This hub ties a track sprocket to its drive shaft. Take the shaft's shoulder as zero, outward positive. The shaft is 20 mm, its collar behind the shoulder 25 mm, and it ends at 51. It carries a 6 × 6 × 32 key with round ends, standing 2.5 mm proud. An M8 screw with a 23 mm washer in the shaft's end must clamp the hub against the shoulder.

The sprocket is a stack of three plastic plates, 44 mm thick together, with a 40 mm bore and five 6.6 mm holes on a 72 circle, one in line with the key. It starts at zero, and its screws come in from the inner side, reaching 8 mm past the stack. Peak torque is 25 N m either way; the belt pulls 320 N. Mud and water. Four a year.

The torque goes through the key, so I check that first: 25 N m at 10 mm radius is 2,500 N, on 26 × 2.5 mm of flank, or 38 MPa. 6061-T6 carries that easily and turns quickly from a sawn slug.

A 39.9 mm barrel, 44 long, centres the plastic stack. At its outer end an 8 mm flange of 90 mm diameter backs the outer plate and holds five M6 threads, so no loose nuts are needed on the muddy side. Each screw's share of the torque is 25 / 0.036 / 5 = 139 N.

The hub is 52 mm long, 1 mm more than the shaft, so the end washer presses on the hub and not on the shaft. The keyway is 2.8 mm deep and runs right through, which lets it be broached in one pass.

The model, in FreeCAD:

```python
"""Sprocket hub. z runs outward along the shaft from the robot's middle, so the shaft's shoulder, the brief's zero, lies at z = 179."""

import math
import FreeCAD as App
import Part
from FreeCAD import Vector

LEAD_IN = 0.5
TRACK_X = 201
DRIVE_BEARING = (20, 42, 12, 27)  # 6004-2RS
SHAFT_X = (64, 133.5, 179, 230)  # inner end, first shoulder, hub shoulder, outer end
HUB_KEY = (6, 32, 3.5, 2.8)
HUB_D, HUB_FLANGE_D, HUB_FLANGE, HUB_PCD, HUB_SCREWS = 40, 90, 8, 72, 5
RING_W = 20
DISC = 12


def bolt_circle(diameter, count, first=0, centre=(0, 0)):
    turns = [math.radians(first + 360 * k / count) for k in range(count)]
    return [(centre[0] + diameter / 2 * math.cos(a), centre[1] + diameter / 2 * math.sin(a)) for a in turns]


def chamfered(corners):
    """The points of an outline whose corners may carry a chamfer as their third number."""
    points = []
    for before, here, after in zip([corners[-1], *corners], corners, [*corners[1:], corners[0]]):
        if len(here) == 2:
            points.append(here)
            continue
        for other in (before, after):
            share = here[2] / math.dist(here[:2], other[:2])
            points.append((here[0] + (other[0] - here[0]) * share, here[1] + (other[1] - here[1]) * share))
    return points


def half_section(corners):
    """The face of a round piece, from its corners (radius, z)."""
    points = [Vector(r, 0, z) for r, z in chamfered(corners)]
    return Part.Face(Part.makePolygon([*points, points[0]]))


RING_X = TRACK_X - RING_W / 2
HUB_FLANGE_X = RING_X + RING_W + DISC
HUB_END = HUB_FLANGE_X + HUB_FLANGE

bore, barrel = DRIVE_BEARING[0] / 2, HUB_D / 2 - 0.05
hub = half_section([(bore, SHAFT_X[2], LEAD_IN), (barrel, SHAFT_X[2], 1), (barrel, HUB_FLANGE_X), (HUB_FLANGE_D / 2, HUB_FLANGE_X, LEAD_IN),
                    (HUB_FLANGE_D / 2, HUB_END, 1), (bore, HUB_END)]).revolve(Vector(0, 0, 0), Vector(0, 0, 1), 360)

length = HUB_END - SHAFT_X[2]
keyway = Part.makeBox(bore + HUB_KEY[3], HUB_KEY[0], length, Vector(0, -HUB_KEY[0] / 2, SHAFT_X[2]))
holes = [Part.makeCylinder(6 / 2, length, Vector(x, y, SHAFT_X[2])) for x, y in bolt_circle(HUB_PCD, HUB_SCREWS)]
hub = hub.cut([keyway, *holes]).removeSplitter()

result = hub
Part.show(result)
```
